- Main casing of a servo motor; it hangs the motor on its machine. 10,000 a year. Lengths run back from the flange face.
- Machine: 140 square flange, spigot 130 j6 x 3.5, four M10 bolts on 165, heads behind the flange.
- Front bearing 72 x 17 from 7, O-ring 72 x 2 at 19.5; then a clamp ring M75 x 1, 8 long.
- Seal ring 62.06 x 4, pressed in from the front to 0.8; a circlip sweeps 45 diameter behind it.
- Stator 128.2 x 60 from 45, shrunk in; winding ends reach forward to 33, pegs at radius 56 to 30.5.
- Rear housing: joint at 120, spigot 128.46 reaching to 116. Thread-rolling screws M5 at ±59.1 / ±35.9, tips at 9.
- M4 earth lug on top, at 10.5.
- Loads: 30.8 Nm, 2,040 N at the bearing, 300 N axial. 100 °C, splashes.
- Body within the 140 square.

The casing needs a flange, a bearing hub and a long stator seat in line. One die-casting in A380 gives all three, and 10,000 a year pays for the die. It also carries the stator's heat to the flange.

Hollow corners clear the bolt heads. Inside, eight lands grip the stator, and channels between them even out the wall and let the M5 screws pass. Their bosses end at 21, so about 11 mm of thread is rolled in cored 4.8 mm holes.

The hub stops at 32, 1 mm short of the winding. Its bearing sits against a shoulder left by a 60 mm opening, which also clears the circlip. Four ribs tie the hub to the outer wall.

Fits carry casting stock and are turned. The 128.5 mm rear seat is bored last, with the stator in: shrinking spreads the mouth by more than the joint's 0.04 mm of play.

The model, in CadQuery:

```python
"""Housing."""

import cadquery as cq
from math import atan2, copysign, cos, degrees, radians, sin, sqrt, tan

FLANGE, FLANGE_T, FLANGE_R = 140, 12, 11
BOLT_CIRCLE, BOLT_HOLE, BOLT_PAD = 165, 11, 18
SPIGOT_D, SPIGOT_H = 130, 3.5
RECESS_D, RECESS_DEEP, NOSE_D = 120, 2, 70
NOSE_Z = 0.8  # nose and shaft ring lie behind the shaft's shoulder, so that a seated hub runs clear
HALF = FLANGE / 2
SEAM = 120
NOTCH, NOTCH_R, EDGE_R = 45, 14, 3  # hollow corners behind the bolts
SIDE_FLAT, SIDE_DROP = 15, 3.5  # crowned sides
DRAFT = 0.5  # the outside narrows toward the seam
STOCK, CHAMFER, CAST_R = 0.5, 0.5, 0.6
EARTH_Z, EARTH_PAD, EARTH_PAD_R, EARTH_PAD_Y = 10.5, (14, 31), 2.5, 69.5
EARTH_TAP = (4, 3.3, 8, 11)
FRONT_WALL, HUB_D, HUB_END, RIB, BOSS_END = 5.5, 84, 32, 3.5, 16
CHANNEL_WALL = 5
LAND = 15
TIE_SCREWS = (118.2, 71.8)
TIE_BOSS, TIE_Z, TIE_CORE, TIE_DEEP, TIE_FUNNEL = 11, 21, 4.8, 17, 6.5  # the tie screws roll their threads in cored holes
FRONT_BEARING = (35, 46.8, 72, 17)
FRONT_Z = 7
FRONT_BACK = FRONT_Z + FRONT_BEARING[3]
FRONT_SEAT = FRONT_BEARING[2] + 0.01
CORD_GROOVE = (1.6, 2.6)
FRONT_CORD_Z = 19.5
NUT_D = 75
NUT_PITCH = 1
NUT_RELIEF = (NUT_D + 0.4, FRONT_BACK - 0.5, FRONT_BACK + 1.5)  # diameter, from, to
RING_D = 62
RING_H = 4
RING_STOP = 60
REGISTER_SEAT, REGISTER_SEAT_Z = 128.5, 115.5  # bored in the housing after the stator is shrunk in, which spreads the mouth
STATOR_D = 128
STACK_Z = 45


def level(z):
    return cq.Workplane("XY", origin=(0, 0, z))


def top(y, z):
    """A plane on top of the motor; its own y points at the flange."""
    return cq.Workplane(cq.Plane((0, y, z), (1, 0, 0), (0, 1, 0)))


def turned(*points):
    """A profile of (radius, z) points, revolved about the motor's axis."""
    return cq.Workplane("XZ").polyline(points).close().revolve(360, (0, 0, 0), (0, 1, 0))


def disc(d, z0, z1):
    return level(z0).circle(d / 2).extrude(z1 - z0)


def cone(d, z0, z1, draft):
    """A cast boss or core, d across at z0, that narrows toward z1."""
    return turned((0, z0), (d / 2, z0), (d / 2 - abs(z1 - z0) * tan(radians(draft)), z1), (0, z1))


def drafted(sketch, z0, z1, draft):
    """The same for any outline."""
    return level(z0).placeSketch(sketch).extrude(z1 - z0, taper=draft)


def bore(d, mouth, floor):
    """A bored seat with its lead-in."""
    return turned((0, mouth), (d / 2 + CHAMFER, mouth), (d / 2, mouth + copysign(CHAMFER, floor - mouth)), (d / 2, floor),
                  (0, floor))


def tapped(thread, drill, thread_deep, drill_deep):
    """A blind tapped hole, down from z = 0."""
    return turned((0, 0), (thread / 2, 0), (thread / 2, -thread_deep), (drill / 2, -thread_deep), (drill / 2, -drill_deep),
                  (0, -drill_deep - drill / 2 / tan(radians(70))))


def cord_groove(seat, z):
    """The groove for an O-ring in a bearing's seat: diameter, from, to."""
    return seat + 2 * CORD_GROOVE[0], z - CORD_GROOVE[1] / 2, z + CORD_GROOVE[1] / 2


def on_circle(centre, r, angle):
    return centre[0] + r * cos(radians(angle)), centre[1] + r * sin(radians(angle))


def body_quarter(z, inset=0):
    """A quarter of the body's outline; all its arcs keep their centres when it is inset."""
    half, notch = HALF - inset, NOTCH - inset
    crown_r = ((NOTCH - SIDE_FLAT) ** 2 + SIDE_DROP ** 2) / (2 * SIDE_DROP)
    crown = (HALF - crown_r, SIDE_FLAT)
    rise = NOTCH - EDGE_R - SIDE_FLAT
    run = sqrt((crown_r - EDGE_R) ** 2 - rise ** 2)
    brow = (crown[0] + run, NOTCH - EDGE_R)
    turn = degrees(atan2(rise, run))
    hollow = (NOTCH + NOTCH_R, NOTCH + NOTCH_R)
    corner = (NOTCH - EDGE_R, HALF - EDGE_R)
    return (
        level(z)
        .moveTo(0, 0)
        .lineTo(half, 0)
        .lineTo(half, SIDE_FLAT)
        .threePointArc(on_circle(crown, crown_r - inset, turn / 2), on_circle(crown, crown_r - inset, turn))
        .threePointArc(on_circle(brow, EDGE_R - inset, (turn + 90) / 2), (brow[0], notch))
        .lineTo(hollow[0], notch)
        .threePointArc(on_circle(hollow, NOTCH_R + inset, 225), (notch, hollow[1]))
        .lineTo(notch, corner[1])
        .threePointArc(on_circle(corner, EDGE_R - inset, 45), (corner[0], half))
        .lineTo(0, half)
        .close()
        .val()
    )


def body():
    z0, z1 = -STOCK, SEAM + STOCK
    quarter = cq.Solid.makeLoft([body_quarter(z0), body_quarter(z1, (z1 - z0) * tan(radians(DRAFT)))], True)
    return cq.Workplane(obj=quarter).mirror("YZ", union=True).mirror("XZ", union=True)


def channels():
    """Eight lands carry the stator; the channels between them keep the wall even and take the tie screws."""
    side, out = NOTCH - CHANNEL_WALL, HALF - CHANNEL_WALL
    section = (
        cq.Sketch()
        .polygon([(LAND, NOTCH), (side, NOTCH), (side, out), (LAND, out), (LAND, NOTCH)])
        .polygon([(NOTCH, LAND), (out + 0.5, LAND), (out - 1.2, side), (NOTCH, side), (NOTCH, LAND)])
        .vertices()
        .fillet(2)
    )
    return (
        drafted(section, SEAM + STOCK, FRONT_WALL, DRAFT)
        .faces("<Z")
        .edges()
        .fillet(CAST_R)
        .mirror("YZ", union=True)
        .mirror("XZ", union=True)
    )


def flange_hollow():
    """Behind the flange, round the four bolt pads."""
    deep = FLANGE_T - FRONT_WALL
    grow = deep * tan(radians(3))
    pitch = BOLT_CIRCLE / sqrt(2) + BOLT_PAD
    pads = (
        cq.Sketch()
        .rarray(pitch, pitch, 2, 2)
        .rect(2 * (BOLT_PAD + grow), 2 * (BOLT_PAD + grow))
        .reset()
        .vertices()
        .fillet(BOLT_PAD / 2 + grow)
    )
    return (
        level(FLANGE_T)
        .rect(FLANGE - 5, FLANGE - 5)
        .extrude(-deep, taper=3)
        .cut(drafted(pads, FRONT_WALL, FLANGE_T, 3))
        .cut(level(FRONT_WALL).rect(FLANGE, 2 * (NOTCH + grow) - 4).extrude(deep, taper=3))
    )


def housing_casting():
    flange = cq.Sketch().rect(FLANGE, FLANGE).vertices().fillet(FLANGE_R)
    tie_bosses = (
        cq.Sketch()
        .rarray(TIE_SCREWS[0] + 3, TIE_SCREWS[1] + 3, 2, 2)
        .rect(TIE_BOSS, TIE_BOSS)
        .reset()
        .vertices()
        .fillet(4.5)
    )
    boss = cq.Sketch().rect(6, 12).vertices().fillet(2.5)  # for the earth hole
    ribs = (
        level(FRONT_WALL)
        .polarArray((HUB_D + STATOR_D) / 4, 45, 360, 4)
        .rect((STATOR_D - HUB_D) / 2 + 3, RIB)
        .extrude(BOSS_END - FRONT_WALL, taper=2)
    )
    spigot = turned((RECESS_D / 2 - 2, -STOCK), (RECESS_D / 2 - 2, -SPIGOT_H - STOCK),
                    (SPIGOT_D / 2 + STOCK, -SPIGOT_H - STOCK), (SPIGOT_D / 2 + STOCK + 0.2, -STOCK))
    # recess between spigot and nose
    recess = turned((0, NOSE_Z - STOCK), (NOSE_D / 2 - STOCK, NOSE_Z - STOCK),
                    (NOSE_D / 2 + RECESS_DEEP - NOSE_Z, RECESS_DEEP), (RECESS_D / 2 - RECESS_DEEP, RECESS_DEEP),
                    (RECESS_D / 2 + RECESS_DEEP, -2 * SPIGOT_H - RECESS_DEEP), (0, -SPIGOT_H)).edges(">Z").fillet(1)
    tie_core = cone(TIE_CORE, TIE_Z, TIE_Z - TIE_DEEP, 0.8).union(cone(TIE_FUNNEL, TIE_Z, TIE_Z - 2, 45)).val()
    bolt_core = cone(BOLT_HOLE - STOCK, FLANGE_T, -STOCK, 2).val()
    return (
        drafted(flange, -STOCK, FLANGE_T, DRAFT)
        .cut(flange_hollow())
        .union(body())
        .union(spigot)
        .cut(recess)
        .cut(cone(STATOR_D - 2 * STOCK, SEAM + STOCK, FRONT_WALL, DRAFT).edges("<Z").fillet(CAST_R))
        .cut(channels())
        .union(cone(HUB_D, FRONT_WALL, HUB_END, 1.5))
        .edges()
        .filter(lambda e: e.geomType() == "CIRCLE" and abs(e.radius() - HUB_D / 2) < 0.01
                and abs(e.Center().z - FRONT_WALL) < 0.01)
        .fillet(1)
        .union(drafted(tie_bosses, FRONT_WALL, TIE_Z, 1.5))
        .union(drafted(boss, FRONT_WALL, BOSS_END, 1.5).translate((0, HALF - 9, 0)))
        .union(ribs)
        .cut(cone(FRONT_BEARING[2] - STOCK, HUB_END, FRONT_Z + STOCK, 1.5))
        .cut(cone(NUT_D - NUT_PITCH - 2 * STOCK, HUB_END, FRONT_BACK, 2))
        .cut(cone(RING_STOP - STOCK, FRONT_Z + STOCK, -STOCK, 2))
        .cut(cone(RING_D - STOCK, -STOCK, NOSE_Z + RING_H - STOCK, 3))
        .cut(cq.Workplane().rarray(*TIE_SCREWS, 2, 2).eachpoint(lambda loc: tie_core.moved(loc)))
        .cut(cq.Workplane().polarArray(BOLT_CIRCLE / 2, 45, 360, 4).eachpoint(lambda loc: bolt_core.moved(loc)))
    )


part = housing_casting().intersect(level(-SPIGOT_H).rect(2 * FLANGE, 2 * FLANGE).extrude(SEAM + SPIGOT_H))

# flange face and spigot
part = part.cut(turned((SPIGOT_D / 2 - CHAMFER, -SPIGOT_H), (SPIGOT_D / 2, CHAMFER - SPIGOT_H), (SPIGOT_D / 2, 0),
                       (FLANGE, 0), (FLANGE, -SPIGOT_H)))

part = (
    part.cut(disc(NOSE_D + 4, 0, NOSE_Z))
    .cut(bore(RING_D, NOSE_Z, NOSE_Z + RING_H))
    .cut(disc(RING_STOP, 0, FRONT_BACK))
    .cut(bore(FRONT_SEAT, NUT_RELIEF[1], FRONT_Z))
    .cut(disc(NUT_D, FRONT_BACK, HUB_END))
    .cut(disc(*NUT_RELIEF))
    .cut(disc(*cord_groove(FRONT_SEAT, FRONT_CORD_Z)))
    .cut(bore(STATOR_D, SEAM, STACK_Z))
    .cut(disc(REGISTER_SEAT, REGISTER_SEAT_Z, SEAM))
    .cut(cone(REGISTER_SEAT, REGISTER_SEAT_Z, REGISTER_SEAT_Z - CHAMFER, 45))
    .cut(cq.Workplane().polarArray(BOLT_CIRCLE / 2, 45, 360, 4).circle(BOLT_HOLE / 2).extrude(FLANGE_T))
)

# seat for an earth lug
pad_length = EARTH_PAD[1] - EARTH_PAD[0] / 2
pad = (
    top(EARTH_PAD_Y, EARTH_Z + pad_length / 2)
    .rect(EARTH_PAD[0], pad_length)
    .extrude(1)
    .edges("|Y and >Z")
    .fillet(EARTH_PAD_R)
    .union(top(EARTH_PAD_Y, EARTH_Z).circle(EARTH_PAD[0] / 2).extrude(1))
)
earth_hole = tapped(*EARTH_TAP).rotate((0, 0, 0), (1, 0, 0), -90).translate((0, EARTH_PAD_Y, EARTH_Z))

result = part.cut(pad).cut(earth_hole)
```
